Please design the clamping arm of a welding-jig clamp. The user cuts it to length and MIG welds a spindle holder anywhere along it, without preheat.

The datum is pivot A, with x forward and z up, arm level. At A a hardened bush, 6.95 mm across and 13.4 mm long, is held fast in the arm and turns on a pin, in a slot 13.5 mm wide whose floor is 7 mm below A. At B, x 9.5, z 16.45, the arm turns on a like bush between fork cheeks 13.4 mm apart. Curved spring washers, 12 mm across and 0.95 mm high when free, go between arm and cheeks, to be squeezed by about 0.2 mm each.

At full opening two link ends of 6 mm radius rest on the arm's top, centred at x 33.7, z 24.55. The arm reaches at least x 66, and ahead of its heel its underside stays above z 3.

Load: 2,670 N upward at x 46, and beyond that the same moment about A.

The arm has to weld without preheat, so it is S355, laser-cut from plate with stock and milled all over.

The link ends put the top face at z 18.55. A 12.95 mm square section puts the underside at z 5.6 and slides in the slot with 0.27 mm a side. The tip is at x 75.85, where the moment allows 1,600 N. Where the arm meets its heel that gives 1,600 × 51.7 / 362 = 229 MPa.

The heel is rounded to 6.4 mm about both pivots. This clears the slot's floor by 0.6 mm and leaves 2.9 mm of steel round the bores. Radii of 20 mm above and 24 mm below lead the arm into it.

Bore A is reamed to 6.92 mm, tight on the bush; bore B is 7 mm and runs. Spot faces 13 mm across and 0.5 mm deep at B leave 0.725 mm for each washer, a squeeze of 0.22 mm. The side edges are chamfered 0.3 mm.

CAD program (build123d, mm):

```python
"""Bar, level, with its origin at pivot A and z up. It points to -X, so x here has the opposite sign to the brief's.

PIVOT_A, BAR_REACH and UNDER_BAR are measured from the front and the underside of the clamp's base.
"""

import math
from build123d import *

PIVOT_A = Vector(6, 15)
A_TO_B = 19
HEEL_ANGLE = 120  # from A to B, with the bar level
BEARING_D, BUSH_SEAT_D = 7, 6.92  # reamed, to turn on a bush and to hold one
BAR, BAR_REACH, UNDER_BAR = 12.95, 69.85, 20.6
HEEL_R, TOP_BLEND_R, THROAT_R, BAR_EDGE = 6.4, 20, 24, 0.3
SPOT_D, SPOT_DEPTH = 13, 0.5  # seats of the spring washers, under the ends of the fork


def polar(radius, angle):
    return Vector(radius, 0).rotate(Axis.Z, angle)


HEEL_B = polar(A_TO_B, HEEL_ANGLE)  # B in the bar, whose origin is A
BAR_TIP = -PIVOT_A.X - BAR_REACH
BAR_BOTTOM = UNDER_BAR - PIVOT_A.Y
BAR_TOP = BAR_BOTTOM + BAR
WASHER_SEAT = BAR / 2 - SPOT_DEPTH


def bar_outline(stock=0):
    """The side of the bar, clockwise from the top of its tip."""
    top_angle = math.degrees(math.asin((BAR_TOP + TOP_BLEND_R - HEEL_B.Y) / (TOP_BLEND_R + HEEL_R)))
    throat_angle = math.degrees(math.asin((BAR_BOTTOM - THROAT_R) / (THROAT_R + HEEL_R)))
    blend = HEEL_B + polar(TOP_BLEND_R + HEEL_R, 180 - top_angle)
    throat = polar(THROAT_R + HEEL_R, 180 - throat_angle)
    heel_r, tip = HEEL_R + stock, BAR_TIP - stock
    back = polar(heel_r, HEEL_ANGLE - 90)
    with BuildLine() as outline:
        top = Line((tip, BAR_TOP + stock), (blend.X, BAR_TOP + stock))
        rise = RadiusArc(top @ 1, HEEL_B + polar(heel_r, 180 - top_angle), stock - TOP_BLEND_R)
        RadiusArc(rise @ 1, HEEL_B + back, heel_r)
        Line(HEEL_B + back, back)
        toe = RadiusArc(back, polar(heel_r, 180 - throat_angle), heel_r)
        under = RadiusArc(toe @ 1, (throat.X, BAR_BOTTOM - stock), stock - THROAT_R)
        Polyline(under @ 1, (tip, BAR_BOTTOM - stock), top @ 0)
    return outline.line


with BuildPart() as bar:
    with BuildSketch(Plane.XZ):
        make_face(bar_outline().edges())
    extrude(amount=BAR / 2, both=True)
    chamfer(bar.faces().filter_by(Axis.Y).edges(), BAR_EDGE)
    for side in (1, -1):
        with BuildSketch(Plane.XZ.offset(side * WASHER_SEAT)), Locations(HEEL_B):
            Circle(SPOT_D / 2)
        extrude(amount=side * SPOT_DEPTH, mode=Mode.SUBTRACT)
    for pivot, d in ((Vector(), BUSH_SEAT_D), (HEEL_B, BEARING_D)):
        with Locations(Plane.XZ * Pos(pivot)):
            Hole(d / 2)

result = bar.part
```
